We need the arm that links a dividing head's worm shaft to its crank handle and spring pin. The user must be able to set the pin on any hole circle from 26 to 46 mm radius, then clamp it there.

The shaft is 14 mm in diameter, with flats 8.9 mm apart. The flats run 9.5 mm from a shoulder to the shaft's end, which has an M6 screw and a 22 mm washer. The arm's inner face lies on that shoulder.

The pin slides in a sleeve parallel to the shaft. The sleeve's seat is 13.48 mm in diameter and 10 mm long, below a 14.3 mm shoulder that rests on the arm's outer face. The sleeve must stay put when the user pulls the pin out with 20 N.

Crank torque is at most 2 N m. With the worm in mesh, the machine table can come within 60.9 mm of the shaft's axis, and the arm must swing past it on every circle. Swinging the worm out of mesh brings the axis down to 57.1 mm from the table. Expect coolant and wet hands. Volume is 1,500 a year.

Sliding the whole arm across the shaft sets the radius, so the arm has a 9 mm slot that fits the flats. The sleeve's hole lies 38 mm from the slot's middle. The slot is 44 mm long and lets the arm move 12.1 mm each way, which just brings the pin in to 26 mm.

The outer end is rounded at 12.5 mm about the sleeve. With the pin at 46 mm it reaches 58.5 mm, and passes the table by 2.4 mm while the worm is in mesh. With the worm swung out, an arm set at 46 mm and pointing down would strike the table by 1.4 mm. The head's instructions must therefore say to point the crank up before the worm is swung out, and to leave it so until the worm is back in mesh.

The arm is 10 mm thick. That fits the sleeve's seat and stands 0.5 mm above the shaft's end, so the washer clamps the arm and not the shaft. An M4 thread from one side takes a set screw that holds the sleeve.

Beside the slot 8 mm of steel is left on each side, which is ample for 2 N m in mild steel. The arm is milled from flat bar and zinc plated against coolant. Its outer rim has a 1 mm chamfer for the hand.

The model, in CadQuery:

```python
"""Crank arm."""

import cadquery as cq

FLATS = 9
CIRCLES = (26, 30, 34, 38, 42, 46)  # radii of the hole circles
THROW = CIRCLES[3]
ARM_T = 10
ARM_W = 25
ARM_TAIL = 17
ARM_SLOT = 17.5
ARM_EDGE = 1
SLEEVE_SEAT_D = 13.5


arm = (
    cq.Workplane("XY")
    .center((THROW - ARM_TAIL) / 2, 0)
    .slot2D(THROW + ARM_TAIL + ARM_W, ARM_W)
    .extrude(ARM_T)
    .faces(">Z")
    .edges()
    .chamfer(ARM_EDGE)
)
slot = cq.Workplane("XY").slot2D(2 * ARM_SLOT + FLATS, FLATS).extrude(ARM_T)
seat = cq.Workplane("XY").center(THROW, 0).circle(SLEEVE_SEAT_D / 2).extrude(ARM_T)
cross_hole = cq.Workplane("XZ", origin=(THROW, 0, ARM_T / 2)).circle(4 / 2).extrude(ARM_W)

result = arm.cut(slot).cut(seat).cut(cross_hole)
```
